- Covers the electrical box at the rear of a slope mower and carries its stop button, key switch and antenna, which must be reached from behind.
- Datum: front face and underside of the box, and its middle.
- The box is 242.5 deep and 924 wide. Its end plates are 175.8 high as far as 145 back, then fall straight to 57.2 at the rear. Foam, 10 wide and 4 thick, lies on them and should be squeezed to about 2.7.
- M5 nuts: in the front wall at height 163, 412 to each side; in the rear wall at height 43, 140 and 420 to each side.
- The three panel parts need 22.3 mm holes and 34 of depth inside. The button stands 30 proud and must not stick out behind the machine.
- The box stands high behind the last roller, where weight reduces the slope the machine can climb.
- Rain and hosing. 200 a year.

Weight matters here, so the lid is 1.5 mm aluminium 5052, which folds without cracking. It weighs about 1.4 kg; in steel it would be near 4.

It is laser-cut and folded three times: a 28 mm front lip, a flat top, a slope and a rear lip. Top and slope run parallel to the end plates and leave 2.7 mm for the foam. There are no side walls to fold or weld. The lid overhangs each end by 4 mm, so water drips off clear of the end plate.

The slope faces the person behind the machine and sheds water. The three holes lie on it, the button's in the middle and the others 215 mm to each side, 95 mm down from the ridge. There the button's head stays inside the line of the rear lip.

Six 5.5 mm holes take the M5 screws. The lid is handled often, so its edges are broken by 0.3 mm before powder coating.

CAD program (CadQuery, mm):

```python
"""Box lid."""

import cadquery as cq

SIDES = (-1, 1)
EDGE_BREAK = 0.3  # cut edges that a hand meets, on pieces too long for the tumbler: broken with a flap wheel before coating
PLATE_Y = 458
PLATE_T = 4
BOX_H = 180
BOX_D = 242.5
BOX_T = 1.5
BOX_R = 2
BOX_Y = PLATE_Y + PLATE_T
LID_FLAT, LID_BACK, LID_LIP, LID_EAVE = 147, 62, 28, 4
BACK_YS = (-420, -140, 140, 420)
LID_LOW = 43
LID_SCREW_Y, LID_SCREW_Z = 412, 163
PANEL_YS, PANEL_DOWN, PANEL_HOLE = (0, -215, 215), 95, 22.3  # stop button, key switch, antenna
CLEAR = {3: 3.2, 5: 5.5, 6: 6.6, 8: 9, 10: 11, 12: 13}

SLOPE = cq.Vector(BOX_D + BOX_T - LID_FLAT, 0, LID_BACK - BOX_H).normalized()
PANEL_OUT = cq.Vector(-SLOPE.z, 0, SLOPE.x)
PANEL = cq.Plane(cq.Vector(LID_FLAT, 0, BOX_H) + SLOPE * PANEL_DOWN, (0, 1, 0), PANEL_OUT)


def folded(points, t, r, half_width):
    """Folded sheet: the points run along its outer face, and the metal lies to their left."""
    near = [cq.Vector(*p) for p in points]
    lefts = [cq.Vector(0, 0, 1).cross((b - a).normalized()) for a, b in zip(near, near[1:])]
    turns = zip(lefts[:1] + lefts, lefts + lefts[-1:])
    far = [p + (a + b) * (t / (1 + a.dot(b))) for p, (a, b) in zip(near, turns)]
    sheet = (
        cq.Workplane("XZ", origin=(0, half_width, 0))
        .polyline([(p.x, p.y) for p in near + far[::-1]])
        .close()
        .extrude(2 * half_width)
    )
    for outside, inside in list(zip(near, far))[1:-1]:
        for corner, radius in ((outside, r + t), (inside, r)):
            sheet = (
                sheet.edges("|Y")
                .edges(cq.selectors.NearestToPointSelector((corner.x, 0, corner.y)))
                .fillet(radius)
            )
    return sheet


back = BOX_D + BOX_T
half_width = BOX_Y + LID_EAVE
t = BOX_T


def hand_edge(edge):
    """Long edges of the sheet's ends and lips, without the short ones across its thickness."""
    center = edge.Center()
    on_end = abs(abs(center.y) - half_width) < 0.01
    on_lip = min(abs(center.z - z) for z in (LID_LIP, BOX_H - LID_LIP)) < 0.01
    return (on_end or on_lip) and abs(edge.Length() - t) > 0.02


lid = folded(
    [(back, LID_LIP), (back, LID_BACK), (LID_FLAT, BOX_H), (-t, BOX_H), (-t, BOX_H - LID_LIP)],
    t,
    BOX_R,
    half_width,
)
lid = lid.edges().filter(hand_edge).chamfer(EDGE_BREAK)

front_holes = (
    cq.Workplane("YZ", origin=(-2 * t, 0, 0))
    .pushPoints([(s * LID_SCREW_Y, LID_SCREW_Z) for s in SIDES])
    .circle(CLEAR[5] / 2)
    .extrude(3 * t)
)
back_holes = (
    cq.Workplane("YZ", origin=(BOX_D - t, 0, 0))
    .pushPoints([(y, LID_LOW) for y in BACK_YS])
    .circle(CLEAR[5] / 2)
    .extrude(3 * t)
)
panel_holes = (
    cq.Workplane(PANEL)
    .workplane(offset=-2 * t)
    .pushPoints([(y, 0) for y in PANEL_YS])
    .circle(PANEL_HOLE / 2)
    .extrude(3 * t)
)

result = lid.cut(front_holes).cut(back_holes).cut(panel_holes)
```
